The coldest moving part of a two-stage helium refrigerator holds a bed of metal shot and shifts gas to and from the 10 to 20 K end.

- Datum: its warm end, at 65 to 100 K.
- Cylinder: steel, 22 mm bore. At the top of the 25 mm stroke its closed end lies 104.5 mm from the datum; a copper heat station surrounds it from 84.5 mm on.
- A glued spigot, 16.9 mm across, fills the first 10 mm and brings the gas in; a piston seal abuts the datum face.
- Bed: 110 g of bismuth shot of 0.25 mm, about 6.1 g/cm³ when packed, between gauze pads. No grain may escape.
- Gas leaving the bed must sweep the cylinder wall under the station.
- The stage yields 5 W.
- 72 cycles a minute for 15,000 hours, without lubricant.
- Quantity: 400 a year.

The bed needs 110 / 6.1 = 18 cm³. A 17 mm bore, which also fits the spigot, holds that in 80 mm, from 10 to 90 mm. There the bore narrows to 13 mm, and the 2 mm ledge stops the gauze pad and the shot behind it.

I turn the body from cloth phenolic, which runs dry beside steel. Its 2.4 mm wall has 146 mm² and leaks about 0.2 × 0.000146 × 90 / 0.103 = 0.03 W, nothing beside 5 W.

The cold end is closed by a 4 mm floor, so gas cannot go straight out. One cross drilling of 4 mm at 95 mm makes two ports into a groove 19.5 mm across, which spreads the flow round the body. Beyond the groove the outside is 20.8 mm, so near the top of the stroke the gas runs through a 0.6 mm gap under the copper station. On the warm side the body is 21.8 mm, 0.1 mm free all round.

At 103 mm long it stops 1.5 mm short of the cylinder's end.

The model, in FreeCAD:

```python
"""Second displacer."""

import FreeCAD as App
import Part
from FreeCAD import Vector


def steps(z, *lands, ends=(0.5, 0.5)):
    """A turned outline [(diameter, z), ...] from z through lands (diameter, up to); ends: chamfers, negative in a bore."""
    line = []
    for d, to in lands:
        line += [(d, z), (d, to)]
        z = to
    (d0, z0), (d1, z1) = line[0], line[-1]
    if ends[0]:
        line[:1] = [(d0 - 2 * ends[0], z0), (d0, z0 + abs(ends[0]))]
    if ends[1]:
        line[-1:] = [(d1, z1 - abs(ends[1])), (d1 - 2 * ends[1], z1)]
    return line


BORE_2 = 22
DISPLACER_2_L = 103
SLIDE_2 = BORE_2 - 0.2
BED_2 = 17
BED_2_END = 90
PORTS_2 = 95
GAS_PORT = 4
SECOND_DISPLACER = (steps(0, (SLIDE_2, PORTS_2 - 2.5), (19.5, PORTS_2 + 2.5), (BORE_2 - 1.2, DISPLACER_2_L), ends=(0, 0.5)),
                    steps(0, (BED_2, BED_2_END), (13, PORTS_2 + 4), (0, DISPLACER_2_L), ends=(0, 0)))


def turned(outside, inside):
    points = [Vector(d / 2, 0, z) for d, z in outside + inside[::-1]]
    profile = Part.Face(Part.makePolygon(points + points[:1]))
    return profile.revolve(Vector(0, 0, 0), Vector(0, 0, 1), 360)


part = turned(*SECOND_DISPLACER)
port = Part.makeCylinder(GAS_PORT / 2, 2 * BORE_2, Vector(-BORE_2, 0, PORTS_2), Vector(1, 0, 0))

result = part.cut(port).removeSplitter()
Part.show(result)
```
